Tablet weight is trimmed on a running press by lifting or lowering a cam under the punches, and this part joins that cam to the nut that moves it. Depths count down from the cam's underside at its 10 mm fill setting, from which it travels 5 mm up and 7.5 mm down: the cam has a 14 mm blind hole, 22 mm deep, and can't turn; a fixed bracket guides with a 20.05 mm bore; a bronze M20x2.5 nut, 20 mm long, turns in place with its middle at 122 mm; and a 4 mm pin at 49 mm must move along as the pointer for a scale. The cam and the punches on it load the part with less than 50 N, in a dusty place, and the yearly number is 60.

The load is small, so accuracy of guidance decides the form. I use ground C45 bar of 20 mm and leave its surface as it is where it slides in the 20.05 mm bore. Only the ends are turned.

The lower end carries the M20x2.5 thread. It is no thicker than the bar, so the stem passes down through the guide into the nut. The nut needs 20 mm plus 12.5 mm of travel, and 39 mm of thread keeps it fully engaged at both ends. A relief 16.5 mm across and 5 mm long ends the thread.

At the top, a spigot of 14.04 mm is pressed 20 mm deep into the cam, which rests on the 20 mm shoulder. Since the cam can't turn, neither can the stem, and each turn of the nut lifts it 2.5 mm.

A 3.98 mm cross hole, 49 mm below the shoulder, grips the pointer pin without a screw.

The model, in OpenSCAD:

```openscad
// Weight stem.

$fn = 96;

TIGHT = 0.04;  // a press fit, added to the shaft
DOWEL = 0.02;  // the undersize reamer for a dowel that is driven in

FILL = 10;
FILL_RANGE = [5, 17.5];
WEIGHT_RANGE = [FILL - FILL_RANGE[1], FILL - FILL_RANGE[0]];
WEIGHT_CAM_Z = 1122;
WEIGHT_PITCH = 2.5;
BRACKET_WINDOW = [1040, 1080];
STEM_END = 983 - WEIGHT_CAM_Z;
STEM_THREAD_END = 1022 - WEIGHT_CAM_Z;
STEM_PIN_D = 4;
STEM_PIN_Z = BRACKET_WINDOW[1] - WEIGHT_RANGE[1] - STEM_PIN_D / 2;  // the pin is read against the scale, and meets the bracket at the shallowest fill

STEM_D = 20;  // M20
SPIGOT_D = 14 + TIGHT;
SPIGOT_END = 20;
END_CHAMFER = 1.5;
SHOULDER_CHAMFER = 0.5;

// A relief of two pitches where the outside thread ends.
RELIEF_D = STEM_D - 1.4 * WEIGHT_PITCH;
RELIEF_END = STEM_THREAD_END + 2 * WEIGHT_PITCH;

module stem() {
    r = STEM_D / 2;
    spigot_r = SPIGOT_D / 2;
    rotate_extrude()
        polygon([
            [0, STEM_END],
            [r - END_CHAMFER, STEM_END],
            [r, STEM_END + END_CHAMFER],
            [r, STEM_THREAD_END],
            [RELIEF_D / 2, STEM_THREAD_END],
            [RELIEF_D / 2, RELIEF_END],
            [r, RELIEF_END],
            [r, -SHOULDER_CHAMFER],
            [r - SHOULDER_CHAMFER, 0],
            [spigot_r, 0],
            [spigot_r, SPIGOT_END - END_CHAMFER],
            [spigot_r - END_CHAMFER, SPIGOT_END],
            [0, SPIGOT_END]
        ]);
}

module pin_hole() {
    translate([0, 0, STEM_PIN_Z - WEIGHT_CAM_Z])
        rotate([90, 0, 0])
            cylinder(h = STEM_D + 2, d = STEM_PIN_D - DOWEL, center = true);
}

difference() {
    stem();
    pin_hole();
}
```
